A swinging arm is braked by a shock absorber in the end of a 30 mm stop bar, and this piece must guide the plunger in front of it and then be the dead stop, 57 mm from the bar's end. Measured from that end, the absorber's M20x1.5 body stands out 12 mm; the plunger has a 14 mm stem and a 17.5 x 3 mm head, is 42 mm long, and moves 18 mm until its tip is flush with the stop face. It runs in a 14 x 16 x 15 mm bush behind a 14 x 20 x 3 mm wiper, and an M5 breather vents it. Hardened pads, 24 mm across their flat, push the plunger with about 2.2 kN, up to 7° askew, then the face with 1.7 kN, two million times in chips and coolant; yearly need 500.

Two jobs meet here: a face that is struck two million times, and a guide that keeps side load off the absorber's rod. At 7° the plunger is pushed sideways with 2.2 kN × sin 7° = 0.27 kN, and the bush takes that.

I turn the collar from 16MnCr5 and case harden only its outer end, so the thread stays tough. The face and the seats of bush and wiper are then ground. The pad bears on a ring of about 108 mm²: 1,700 / 108 = 16 N/mm².

The wiper lies 1 mm behind the face, where the pad can't reach it. A 2 mm land of 14.5 mm bore seats the bush and also catches the plunger's head. The thread is 15 mm deep for 12 mm of absorber, so the collar tightens against the bar. The breather's hole opens into the chamber behind the land, and a 4 mm hole opposite takes a pin spanner.

CAD program (CadQuery, mm):

```python
"""Stop collar. Screwed on the absorber against the bar's end, at z = 0. Its hardened face is the dead stop, and its bush takes the plunger's side load."""

import cadquery as cq

STOP_D = 30
STOP_COLLAR = 57
DAMPER_D = 20
DAMPER_PITCH = 1.5
SEAT_GRIP = 0.03  # the wiper's seat is so much under size on the radius

DAMPER_OUT, DAMPER_ROOM = 12, 6  # the absorber stands so far out of the bar, into the collar; so much is added for spare thread and the tap's run-out, half each
COLLAR_TAP = DAMPER_OUT + DAMPER_ROOM
GUIDE_D, GUIDE, WIPER_D, WIPER = 16, 15, 20, 3  # the plunger's bush and wiper, packed with grease
LAND_D, LAND, CHAMBER_D = 14.5, 2, DAMPER_D - DAMPER_PITCH  # the land seats the bush and stops the plunger's head
WIPER_Z = STOP_COLLAR - 1 - WIPER
GUIDE_Z = WIPER_Z - GUIDE
LAND_Z = GUIDE_Z - LAND
BREATHER_D = 5
BREATHER_Z = 26
SPANNER_HOLE_D = 4
SPANNER_HOLE = 3
stock = 0

body, thread, chamber, land, face = STOP_D / 2, DAMPER_D / 2, CHAMBER_D / 2, LAND_D / 2, STOP_COLLAR + stock
guide, wiper, run_out = GUIDE_D / 2 - stock, (WIPER_D - 2 * SEAT_GRIP) / 2 - stock, COLLAR_TAP - 2 * DAMPER_PITCH

collar = (
    cq.Workplane("XZ")
    .polyline([
        (thread, 0), (body - 0.5, 0), (body, 0.5), (body, STOP_COLLAR - 1), (body - 1 - stock, face),
        (wiper + 0.5 + 2 * stock, face), (wiper, STOP_COLLAR - 0.5 - stock), (wiper, WIPER_Z),
        (guide + 0.5 + stock, WIPER_Z), (guide, WIPER_Z - 0.5 - stock), (guide, GUIDE_Z),
        (land, GUIDE_Z), (land, LAND_Z), (chamber, LAND_Z), (chamber, run_out), (thread, run_out),
    ])
    .close()
    .revolve(360, (0, 0), (0, 1))
)
breather = cq.Workplane("YZ").center(0, BREATHER_Z).circle(BREATHER_D / 2).extrude(body + 1)
spanner_hole = (
    cq.Workplane("YZ")
    .workplane(offset=SPANNER_HOLE - body)
    .center(0, BREATHER_Z)
    .circle(SPANNER_HOLE_D / 2)
    .extrude(-SPANNER_HOLE - 1)
)

result = collar.cut(breather).cut(spanner_hole)
```
